I need the pin that couples a leg's driving rod to its crank gear in a toy, eight per toy and 800,000 a year. Children push it in with their fingers, and must be able to pull it out again.

Measure from the gear's outer face. The hole goes 9.6 mm through the gear. It is 3.0 mm across for 2.6 mm in its middle and widens to 3.07 mm toward both faces, where each mouth has a 0.3 mm chamfer. The rod's eye lies on that face. It is 2.6 mm thick with a 4.55 mm bore, and it must turn freely while the gear makes up to 104 turns a minute.

If a leg is held until the motor stalls, the rod pushes sideways with up to some 30 N. On the side toward the toy's body, other parts begin 14 mm out from the face. The case that holds the gear is pulled off the body before a pin on that side is fitted or removed.

Fingers have to fit it and remove it, so it can't be a tight press. I mould it in ABS, lying in the parting, with a shank 0.05 mm clear of the hole. Four crush ribs, 0.1 mm over the hole, do the gripping. They run 4.6 mm up from the tip of the 7 mm shank, and so cover the parallel part of the hole. I expect 15 to 30 N of hold, to be tested.

The journal is 4.3 mm thick, more than the shank, so its shoulder stops on the gear. It is 2.8 mm long, which leaves the eye 0.2 mm endwise. A 7.4 mm head keeps the rod on.

The 30 N acts about 1.4 mm above the shoulder. The shank has play and leans on the hole's edge, 0.3 mm below the shoulder, so the lever is 1.7 mm: 51 N mm on a 2.95 mm shank is 20 MPa, about half of the 40 MPa at which ABS yields.

Above the head stands a flat tab, 2.3 mm thick and 6.6 mm high, for finger and thumb. It ends 10.9 mm from the gear, inside the 14 mm. To come out, the pin needs 7 mm more to leave the gear and 2.6 mm to leave the rod's eye, 20.5 mm in all, which it has once the case is off the body.

The part in CadQuery (millimetres):

```python
"""Crank pin."""

import math
import cadquery as cq

LEAST_DRAFT = 0.6  # sets the lean of the head's faces
FLOAT = 0.1  # at each face of an eye; it keeps a foot within 5 mm of its plane
SLIP = 0.1  # of a piece that is laid or slid in
SHANK_PLAY = 0.05  # a pushed-in peg is clear of its hole
RIB_GRIP = 0.1  # and only the crests of its four crush ribs grip, with 15 to 30 N
RIB_CREST = 0.06
RIB_FLANK = 0.4
RIB_L = 4.6  # on a pin, from its tip
LEAD = 0.3  # lead-in chamfer
EDGE = 0.4  # edge radius
PLATE_OUT = 4.5
LINK_T = 1.8
LEG_T = 2.6
BEAD_H = 0.3
BEAD_Z = PLATE_OUT + BEAD_H  # the gear's outer face, from its middle plane
LINK_Z = BEAD_Z + FLOAT  # underside of the rod
LEG_Z = LINK_Z + LINK_T + FLOAT + LEG_T / 2
LOWER_Z = LEG_Z + LEG_T / 2 - LINK_T
BOSS_Z = LOWER_Z - FLOAT
JOURNAL_D = 4.3
CRANK_PIN_D = 3
CRANK_PIN_L = 7
CRANK_HEAD_D = 7.4
HEAD_T = 1.5
TAB_T = 2.3
TAB_H = 6.6
TAB_R = 2.5
LEAST_SLOPE = math.tan(math.radians(LEAST_DRAFT))


def turned(*outline):
    """A solid of revolution about Z through (radius, z) points."""
    return (
        cq.Workplane("XZ")
        .polyline([(0, outline[0][1]), *outline, (0, outline[-1][1])])
        .close()
        .revolve(360, (0, 0, 0), (0, 1, 0))
    )


def peg(d, root, tip, lead=LEAD):
    """A round boss along Z, d across, chamfered at its tip."""
    r = d / 2
    return turned((r, root), (r, tip - math.copysign(lead, tip - root)), (r - lead, tip))


def ribs(hole, root, tip, count=4, grip=RIB_GRIP):
    """Crush ribs along Z, larger by grip over their crests than the hole that they are pushed into."""
    return (
        cq.Workplane("XY", origin=(0, 0, root))
        .polarArray((hole + grip + RIB_CREST) / 2 - RIB_FLANK / math.sqrt(2), 0, 360, count)
        .polygon(4, RIB_FLANK * math.sqrt(2))
        .extrude(tip - root)
        .intersect(peg(hole + grip, root, tip, lead=LEAD + 2 * SLIP))
    )


def ribbed_peg(hole, root, tip):
    """A peg along -Z that is clear of that hole but for its ribs."""
    return peg(hole - SHANK_PLAY, root, tip).union(ribs(hole, min(root, tip + RIB_L), tip))


shank_d = CRANK_PIN_D
shank_l = CRANK_PIN_L
journal_l = BOSS_Z + FLOAT - BEAD_Z
head_d = CRANK_HEAD_D

top, lean = journal_l + HEAD_T, head_d * LEAST_SLOPE
head = turned(
    (JOURNAL_D / 2, 0),
    (JOURNAL_D / 2, journal_l),
    (head_d / 2, journal_l + lean),
    (head_d / 2, top - LEAD),
    (head_d / 2 - LEAD, top - lean),
    (TAB_T / 2, top),
)
blade = (
    cq.Workplane("XY", origin=(0, 0, top - HEAD_T / 2))
    .box(head_d - 2 * LEAD, TAB_T, TAB_H + HEAD_T / 2, centered=(True, True, False))
    .edges("|Y and >Z")
    .fillet(TAB_R)
    .faces("|Y")
    .edges("not <Z")
    .fillet(EDGE)
)

result = ribbed_peg(shank_d, 0, -shank_l).union(head).union(blade)
```
